- Turns the claw that locks a robot's lid, and takes the pull on it.
- Datum: the middle of the claw, which is 6 mm thick with a D-shaped bore, 10.2 mm across and flat 4.3 mm from the axis. Positions run along the axis.
- Bushes in the housing: 15.06 mm bore from -12.2 to -3.2; 8.02 mm bore from 30 to 35.5.
- A servo drives from the negative side. Its horn has a 7.94 mm hub and two arms 3.9 mm wide and 3 mm thick, ending at -23.6.
- The claw is held along the axis by a size 8 retaining clip to DIN 6799.
- Pull at the claw: 260 N. Servo stall torque: 2 N m.
- Damp air. 100 a year.

The pull must end in the housing, not in the servo, so the shaft runs in a bush on each side of the claw. Its diameters fall from 15 to 10 to 7.94 mm, and it slides in from the servo's side through bush, claw and far bush.

The claw sits against the 15 mm shoulder and is kept there by the clip. The clip's groove, 8 mm across, is the weak section. Between bush centres 40 mm apart, 260 N bends the shaft by about 1,620 N mm, or 32 MPa.

A flat 4.2 mm from the axis turns the claw. On the servo's end, an 8 mm bore centres on the horn's hub and a 4 mm slot takes its arms. Both are 4 mm deep, so the horn drives without a screw and the servo can be pulled off.

I turn it from stainless 303, which machines freely and doesn't rust in the bushes, then mill flat and slot.

CAD program (CadQuery, mm):

```python
"""Claw shaft. Its bore centres on the hub of the servo's horn, its slot takes the horn's two arms, and its flat turns the claw."""

import cadquery as cq

BUSH_FLANGE = 1
END_PLAY = 0.2
CLAW_T = 6
LOCK_X = 31
LOCK_WALL = 7

CLAW_BORE = 10
CLAW_FLAT = 4.2
CLAW_HUB = 15
CLAW_SEAT = LOCK_X - BUSH_FLANGE - END_PLAY
CLAW_BACK = 10.5 - LOCK_X - LOCK_WALL
HORN_HUB, HORN_W, HORN_DEEP, E_GROOVE = 8, 4, 4, (8, CLAW_T / 2 + 0.2, 1.1)  # DIN 6799, size 8
CLAW_SHAFT = [(CLAW_HUB / 2, CLAW_BACK), (CLAW_HUB / 2, -CLAW_T / 2), (CLAW_BORE / 2, -CLAW_T / 2), (CLAW_BORE / 2, CLAW_SEAT), (3.97, CLAW_SEAT), (3.97, LOCK_X + 4.5), (3.5, LOCK_X + 5)]

d, start, width = E_GROOVE
shaft = (
    cq.Workplane("XZ")
    .polyline([(0, CLAW_BACK), *CLAW_SHAFT, (0, CLAW_SHAFT[-1][1])])
    .close()
    .revolve(360, (0, 0, 0), (0, 1, 0))
)
groove = cq.Workplane("XY", origin=(0, 0, start)).circle(CLAW_BORE).circle(d / 2).extrude(width)
flat = cq.Workplane("XY", origin=(CLAW_FLAT, 0, -CLAW_T / 2)).box(5, CLAW_BORE, 2 * LOCK_X, centered=(False, True, False))

back = cq.Workplane("XY", origin=(0, 0, CLAW_BACK))
horn_hub = back.circle(HORN_HUB / 2).extrude(HORN_DEEP)
horn_arms = back.rect(20, HORN_W).extrude(HORN_DEEP)

result = shaft.cut(groove).cut(flat).cut(horn_hub).cut(horn_arms)
```
